Background: a poolside power supply has a moulded case that stands on a flat aluminium floor. The joint between them must keep out splash water to IP54.

- The case's rim is 3 mm wide. In plan its outer edge is 140 mm long and 224 mm wide. The rear narrows to 144 mm over the last 34 mm of length. Corner radii are 16 mm at the front, 14 and 12 mm at the rear.
- Stops outside the rim hold it 2 mm above the floor. They start 4.5 mm outside its long sides.
- Inside, the nearest component stands 8 mm from the rim's outer edge.
- Four screws close the joint, so the seal must yield easily between them.
- Outdoor temperatures, chlorinated splashes; opened only for repair.
- Yearly need: 2,000.

With only four screws round a long rim, a hard rubber seal would lift the plastic case between them. Soft closed-cell foam closes at low force and does not soak up water.

The sheet is 3 mm thick. The stops leave 2 mm, so it is squeezed by a third, which also takes up waviness in the rim and the floor.

The ring is 4 mm wide and follows the rim. It projects 0.5 mm on both sides of the 3 mm wall, so the whole rim still bears on foam if the gasket lies slightly off. On the outside it stays 4 mm clear of the stops, and on the inside 4.5 mm clear of the nearest component.

It is a flat shape with one closed outline and one opening, so a steel-rule die cuts it from sheet in one stroke. One continuous ring has no joint to leak.

The model, in FreeCAD:

```python
"""Supply gasket."""

import math
import FreeCAD as App
import Part
from FreeCAD import Vector

FOAM_T = 3
SUPPLY_X = (-525, -385)
SUPPLY_Y = 112
SUPPLY_REAR_Y = 72


def both_v(half):
    return half + [(x, -y, r) for x, y, r in half[::-1]]


def corners(outline):
    """Each corner with its radius and the directions in which the outline comes and goes."""
    points = [Vector(x, y, 0) for x, y, r in outline]
    for k, p in enumerate(points):
        come = (p - points[k - 1]).normalize()
        go = (points[(k + 1) % len(points)] - p).normalize()
        yield p, outline[k][2], come, go


def grown(outline, by):
    hand = math.copysign(1, sum(a[0] * b[1] - a[1] * b[0] for a, b in zip(outline, outline[1:] + outline[:1])))
    out = []
    for p, r, come, go in corners(outline):
        q = p + Vector(come.y + go.y, -come.x - go.x, 0) * (hand * by / (1 + come.dot(go)))
        out.append((q.x, q.y, max(r + by * math.copysign(1, hand * come.cross(go).z), 0.2)))
    return out


def sketch(outline):
    ends, edges = [], []
    for p, r, come, go in corners(outline):
        half = come.getAngle(go) / 2
        middle = p + (go - come).normalize() * (r * (1 / math.cos(half) - 1))
        ends.append((p - come * (r * math.tan(half)), middle, p + go * (r * math.tan(half))))
    for (a, middle, b), after in zip(ends, ends[1:] + ends[:1]):
        edges.append(Part.Arc(a, middle, b).toShape())
        edges.append(Part.LineSegment(b, after[0]).toShape())
    return Part.Face(Part.Wire(edges))


def flat_gasket(outline, hole, thickness):
    up = Vector(0, 0, thickness)
    return sketch(outline).extrude(up).cut(sketch(hole).extrude(up))


SUPPLY_OUTLINE = both_v([(SUPPLY_X[0], SUPPLY_REAR_Y, 12), (SUPPLY_X[0] + 34, SUPPLY_Y, 14), (SUPPLY_X[1], SUPPLY_Y, 16)])
SUPPLY_GASKET = [grown(SUPPLY_OUTLINE, by) for by in (0.5, -3.5)]

result = flat_gasket(*SUPPLY_GASKET, FOAM_T)
Part.show(result)
```
